Motor cables end in a box on top of the motor; please design it. x is across and y up from the motor's axis, z rearward from its mounting face.

It straddles a round body, 98 across, on a gasket 0.8 thick when fitted, and is held by M4 screws at ±44° from the top, z 132.5 and 162.5. Two receptacles face forward. Power: flange 41 square, M3 screws 31.8 apart, rear barrel 31.8 x 6, plug nut 40.5 across. Signal: flange 25 square, M2.5 screws 19.8 apart, rear barrel 17 x 7, plug nut 26 across. Both nuts must turn freely.

Inside, a socket bracket fills x ±29, z 133–162.5; plugs on it reach y 78 and their wires loop up to y 92. An M4 earth screw is needed inside. Coolant splashes the outside. Stay within x ±50 and y 115. We build 3,000 a year.

A deep box with a curved saddle and feet would be slow to mill, so it is die-cast in A380 with drafted walls, open downward. The front is milled flat, the holes are drilled in a jig, and the box is painted.

The two plug nuts set the width. At x -13 and 21.5 their centres are 34.5 apart, and their radii add up to 33.25, so 1.25 mm stays free. The flanges then stay within a box 68 wide, though they overhang its rounded front edges by less than 2 mm. The wires set the height: the roof is 3.5 thick with its top at y 96.

The front wall is 5 to 6 mm thick, to give the receptacle screws enough thread; the side walls are about 4. The threads break through, so these screws need sealant.

Feet reach out past the walls for the M4 screws and are 6.2 thick, blended into the walls at R2.5. A boss under the roof takes the earth screw.

The model, in CadQuery:

```python
"""Terminal box."""

from math import cos, hypot, radians, sin, tan
import cadquery as cq

CLEARANCE = {2.5: 2.9, 3: 3.4, 4: 4.5, 5: 5.5}
PITCH = {2.5: 0.45, 3: 0.5, 4: 0.7, 5: 0.8, 10: 0.75}
GASKET_FITTED = 0.8
TUBE_D = 98
BOX_W, BOX_FRONT_Z, BOX_REAR_Z, BOX_TOP, BOX_ROUND, BOX_DRAFT, FOOT_BLEND = 68, 127, 167, 96, 3, 0.75, 2.5
BOX_WALL, BOX_FRONT_WALL, BOX_CORE_DRAFT = 3.5, 6, 1.25
BOX_EARTH, BOX_EARTH_BOSS_D = (3, 83.5, 157), 8  # a boss under the roof, its face kept free of paint
SADDLE_R = TUBE_D / 2 + GASKET_FITTED
FOOT_R, FOOT_REACH, FOOT_Y, BOX_SCREW_ANGLE, BOX_SCREW_ZS = 56, 41, 31, 44, (132.5, 162.5)
BOX_SCREWS = [(side * BOX_SCREW_ANGLE, z) for side in (1, -1) for z in BOX_SCREW_ZS]
RECEPTACLE_Y, POWER_X, SIGNAL_X = 74.5, -13, 21.5  # room for plug nuts of 40.5 and 26
POWER = dict(flange=41, flange_t=3.2, holes=31.8, screw=3, thread=34.9, pitch=1.4, neck=33, neck_l=1, lip=33.4, lip_l=3.5, length=22.7, bore=30.5, depth=15, tail=31.8, tail_l=6, pin=2.4, pin_l=9)  # MIL-C-5015 shell 22
SIGNAL = dict(flange=25, flange_t=2.5, holes=19.8, screw=2.5, thread=23, pitch=1, neck=20.5, neck_l=9, lip=20.5, lip_l=3, length=20.2, bore=18.4, depth=10, tail=17, tail_l=7, pin=1, pin_l=7)  # M23
TAIL_PLAY = 0.5


def polar(radius, angle):
    return (-radius * sin(radians(angle)), radius * cos(radians(angle)))


def square_of(pitch, x=0, y=0):
    return [(x + i * pitch / 2, y + j * pitch / 2) for i, j in ((1, 1), (-1, 1), (-1, -1), (1, -1))]


def draft(depth, angle=2):
    return depth * tan(radians(angle))


def radial(angle, radius, z):
    """A plane on a cylinder about the axis, looking outward."""
    return cq.Plane(origin=(*polar(radius, angle), z), xDir=(0, 0, 1), normal=(*polar(1, angle), 0))


def front_seat(x, y):
    """A plane on the front of the box, looking forward."""
    return cq.Plane(origin=(x, y, BOX_FRONT_Z), xDir=(1, 0, 0), normal=(0, 0, -1))


def drill_depth(thread, depth):
    return depth + 2 * PITCH[thread]


def tapped(seat, thread, depth):
    """A blind tapped hole below a seat, with the tap drill's run-out and point."""
    core, floor = (thread - PITCH[thread]) / 2, -drill_depth(thread, depth)
    hole = (
        cq.Workplane("XZ")
        .polyline([(0, 0), (thread / 2, 0), (thread / 2, -depth), (core, -depth), (core, floor), (0, floor - core * tan(radians(31)))])
        .close()
        .revolve(360, (0, 0, 0), (0, 1, 0))
    )
    return cq.Workplane(obj=hole.val().moved(cq.Location(seat)))


def plain(seat, diameter, depth):
    """A plain hole below a seat."""
    return cq.Workplane(seat).workplane(offset=1).circle(diameter / 2).extrude(-(depth + 1))


def boss(diameter, height, base, direction, angle=2):
    """A drafted boss standing on its base point."""
    return cq.Workplane(
        obj=cq.Solid.makeCone(diameter / 2 + draft(height, angle), diameter / 2, height, cq.Vector(*base), cq.Vector(*direction))
    )


BOX_RECEPTACLES = [(POWER, POWER_X), (SIGNAL, SIGNAL_X)]
BOX_HEIGHT, BOX_THREAD_DEPTH, BOX_OPENING_DEPTH, EARTH_THREAD_DEPTH = BOX_TOP - FOOT_Y, BOX_FRONT_WALL + 1.5, BOX_FRONT_WALL + 2, 8
BOX_EARTH_SEAT = cq.Plane(origin=BOX_EARTH, xDir=(1, 0, 0), normal=(0, -1, 0))
BOX_FOOT_REAR_Z = BOX_REAR_Z + draft(BOX_HEIGHT, BOX_DRAFT)


def rounded(length, width, corner):
    return cq.Sketch().rect(length, width).vertices().fillet(corner).reset()


def box_plan(y, half_width, z0, z1, corner):
    return cq.Workplane(radial(0, y, (z0 + z1) / 2)).placeSketch(rounded(z1 - z0, 2 * half_width, corner))


def round_bar(radius):
    """A cylinder about the axis, longer than the box."""
    return cq.Workplane("XY", origin=(0, 0, BOX_FRONT_Z - 5)).circle(radius).extrude(BOX_REAR_Z - BOX_FRONT_Z + 10)


def terminal_box_room():
    """What the core forms inside the box."""
    bottom, z0, z1 = FOOT_Y - 1, BOX_FRONT_Z + BOX_FRONT_WALL - 1, BOX_REAR_Z - BOX_WALL + 0.3
    plans = []
    for y in (bottom, BOX_TOP - BOX_WALL):
        lean = draft(y - SADDLE_R, BOX_CORE_DRAFT)
        plan = rounded(z1 - z0 - 2 * lean, 2 * (BOX_W / 2 - BOX_WALL + 0.3 - lean), 1.5)
        plans.append(plan.moved(cq.Location(cq.Vector(0, 0, y - bottom))))
    room = cq.Workplane(radial(0, bottom, (z0 + z1) / 2)).placeSketch(*plans).loft(ruled=True)
    return room.faces(">Y").edges().fillet(1)


def terminal_box_casting():
    front, lean, boss_l = BOX_FRONT_Z - 0.2, draft(BOX_HEIGHT, BOX_DRAFT), BOX_TOP - BOX_WALL + 1 - BOX_EARTH[1]
    feet = (
        box_plan(FOOT_Y, FOOT_REACH, front - lean, BOX_FOOT_REAR_Z, BOX_ROUND)
        .extrude(BOX_HEIGHT / 2, taper=BOX_DRAFT)
        .intersect(round_bar(FOOT_R))
    )
    casting = (
        box_plan(FOOT_Y, BOX_W / 2 + lean, front - lean, BOX_FOOT_REAR_Z, BOX_ROUND + lean)
        .extrude(BOX_HEIGHT, taper=BOX_DRAFT)
        .faces(">Y")
        .edges()
        .fillet(BOX_ROUND - 0.2)
        .union(feet)
    )

    def is_root(edge):
        c = edge.Center()
        return edge.Length() > BOX_W / 3 and abs(hypot(c.x, c.y) - FOOT_R) < 0.1 and abs(c.x) < FOOT_REACH - 3

    casting = casting.edges().filter(is_root).fillet(FOOT_BLEND)
    casting = casting.cut(round_bar(SADDLE_R)).cut(terminal_box_room())
    x, y, z = BOX_EARTH
    casting = casting.union(boss(BOX_EARTH_BOSS_D, boss_l, (x, y + boss_l, z), (0, -1, 0), 3))
    # cored lead for the tap drill
    return casting.cut(boss(2.4, EARTH_THREAD_DEPTH, BOX_EARTH, (0, 1, 0), 2.5))


# the front is machined flat
box = terminal_box_casting().cut(
    cq.Workplane("XY", origin=(0, 0, BOX_FRONT_Z - 10)).box(3 * TUBE_D, 3 * TUBE_D, 10, centered=(True, True, False))
)
for kind, x in BOX_RECEPTACLES:
    box = box.cut(plain(front_seat(x, RECEPTACLE_Y), kind["tail"] + TAIL_PLAY, BOX_OPENING_DEPTH))
    for point in square_of(kind["holes"], x, RECEPTACLE_Y):
        box = box.cut(tapped(front_seat(*point), kind["screw"], BOX_THREAD_DEPTH))
for a, z in BOX_SCREWS:
    box = box.cut(plain(radial(a, FOOT_R, z), CLEARANCE[4], FOOT_R - SADDLE_R + 1))
box = box.cut(tapped(BOX_EARTH_SEAT, 4, EARTH_THREAD_DEPTH))

result = box
```
